Yearly, 300,000 micro servos need this last intermediate gear, which turns on a fixed 0.5 mm steel pin and rests on a 1.56 mm pinion below. Both its mates share one axis, 2.82 mm from the pin; in heights from its underside, the driver (10 teeth, module 0.12, 20°, shift +0.6, tip 1.56 mm) is there up to 0.8 mm and must be reduced 3.7:1, while the driven output wheel (29 teeth, module 0.15, shift -0.18, tip 4.6 mm) lies from 0.9 to 2.25 mm and must turn 3.625 times slower. At stall it takes 1.1 N from the driver and gives 3.35 N to the output; a roof closes the space at 2.35 mm, and the side wall stands 2.37 mm from the pin up to 0.95 mm, where it steps in to 2 mm.

Stall load sets the sizes. The ratios call for 37 teeth on the wheel and 8 on the pinion, moulded together in acetal.

With the full 3.35 N on one tip, a pinion tooth sees about 52 MPa at its root over the 1.35 mm that meshes. The wheel's finer teeth see about 60 MPa on a 0.75 mm face. Acetal yields near 65 MPa, so neither face can be much shorter.

A shift of +0.5 thickens the pinion's roots, which are also rounded to 0.3 of the module. Between root and the 0.52 mm bore there is 0.24 mm of wall. The pinion ends 0.1 mm under the roof, which is the gear's end float.

Teeth and straight bore pin come from one mould half, to keep runout small. The gate's scar lies in a well 0.12 mm deep in the underside, clear of the pinion beneath.

CAD program (build123d, mm):

```python
"""Third gear."""

import math
from build123d import *

DECK = 10.8
ROOF = 14.95
FAST_STAGE, LAST_STAGE = (0.12, (10, 0.6, 1.56), (37, -0.6, 4.58)), (0.15, (8, 0.5, 1.62), (29, -0.18, 4.6))
STAGES = [FAST_STAGE, FAST_STAGE, FAST_STAGE, LAST_STAGE]
CENTRES = 2.82  # of every stage
PRESSURE_ANGLE, BACKLASH, ROOT_CLEARANCE = 20, 0.012, 0.015
ROOT_FILLET = 0.3  # in modules
FACES = [0.55, 0.55, 0.75, 1.35]
WEB_D, WEB_THICK = 2.9, 0.7  # outside its web a light wheel is thinner, and clears the gate scar of the wheel above
WHEEL_GAP = 0.15
STACK_PLAY = 0.1
COLLAR_HIGH = 0.1
BORE_CHAMFER = 0.04
THICKNESSES = [WEB_THICK, WEB_THICK, FACES[2]]
LEVELS = [DECK + COLLAR_HIGH + sum(THICKNESSES[:k]) + k * WHEEL_GAP for k in range(4)]  # undersides of the wheels
PIN_D = 0.5
RUNNING_PLAY = 0.02
GATES = [(0.85, 0.4), (0.85, 0.4), (1.1, 0.5)]  # the compound gears' gates, radius and diameter: each scar runs between the pinion and the web below
GATE_RIM = 0.1
GATE_SINK = 0.12
UP = (Align.CENTER, Align.CENTER, Align.MIN)


def polar(radius, degrees):
    return radius * math.cos(math.radians(degrees)), radius * math.sin(math.radians(degrees))


def involute_teeth(module, gear, mate):
    """A spur gear's outline with a tooth on +x."""
    teeth, shift, tip_d = gear
    pressure = math.radians(PRESSURE_ANGLE)
    base_r, tip_r, root_r = module * teeth / 2 * math.cos(pressure), tip_d / 2, CENTRES - mate[2] / 2 - ROOT_CLEARANCE

    def half_tooth(radius):
        roll = math.acos(base_r / radius)
        at_pitch = (math.pi / 2 + 2 * shift * math.tan(pressure) - BACKLASH / 2 / module) / teeth
        return math.degrees(at_pitch + math.tan(pressure) - pressure - math.tan(roll) + roll)

    foot, step = half_tooth(base_r), 360 / teeth
    with BuildLine() as pitch:  # a tooth and the gap after it
        for side in (-1, 1):
            ThreePointArc(*[polar(r, side * half_tooth(r)) for r in (base_r, (base_r + tip_r) / 2, tip_r)])
        Line(polar(tip_r, -half_tooth(tip_r)), polar(tip_r, half_tooth(tip_r)))
        FilletPolyline(polar(base_r, foot), polar(root_r, foot), polar(root_r, step - foot), polar(base_r, step - foot), radius=ROOT_FILLET * module)
    with BuildSketch() as outline:
        make_face([edge.rotate(Axis.Z, k * step) for k in range(teeth) for edge in pitch.edges()])
    return outline.sketch


def pinion_outline(stage):
    module, pinion, wheel = STAGES[stage]
    return involute_teeth(module, pinion, wheel)


def wheel_outline(stage):
    module, pinion, wheel = STAGES[stage]
    return involute_teeth(module, wheel, pinion)


def bore_mouth(bore):
    """The lead-in of a gear's bore, in its underside."""
    with BuildPart() as mouth:
        Cone(bore / 2 + BORE_CHAMFER, bore / 2, BORE_CHAMFER, align=UP)
    return mouth.part


def gate_well(stage):
    radius, d = GATES[stage]
    with BuildPart() as well:
        with Locations((-radius, 0)):
            Cylinder(d / 2 + GATE_RIM, GATE_SINK, align=UP)
    return well.part


stage = 2
top = ROOF - STACK_PLAY
shaft_d = PIN_D

wheel, pinion, mouth, well = wheel_outline(stage), pinion_outline(stage + 1), bore_mouth(shaft_d + RUNNING_PLAY), gate_well(stage)
with BuildPart() as gear:
    extrude(wheel, amount=FACES[stage], dir=(0, 0, 1))
    Cylinder(WEB_D / 2, WEB_THICK, align=UP)
    extrude(pinion, amount=top - LEVELS[stage], dir=(0, 0, 1))
    Hole((shaft_d + RUNNING_PLAY) / 2)
    add([mouth, well], mode=Mode.SUBTRACT)

result = gear.part
```
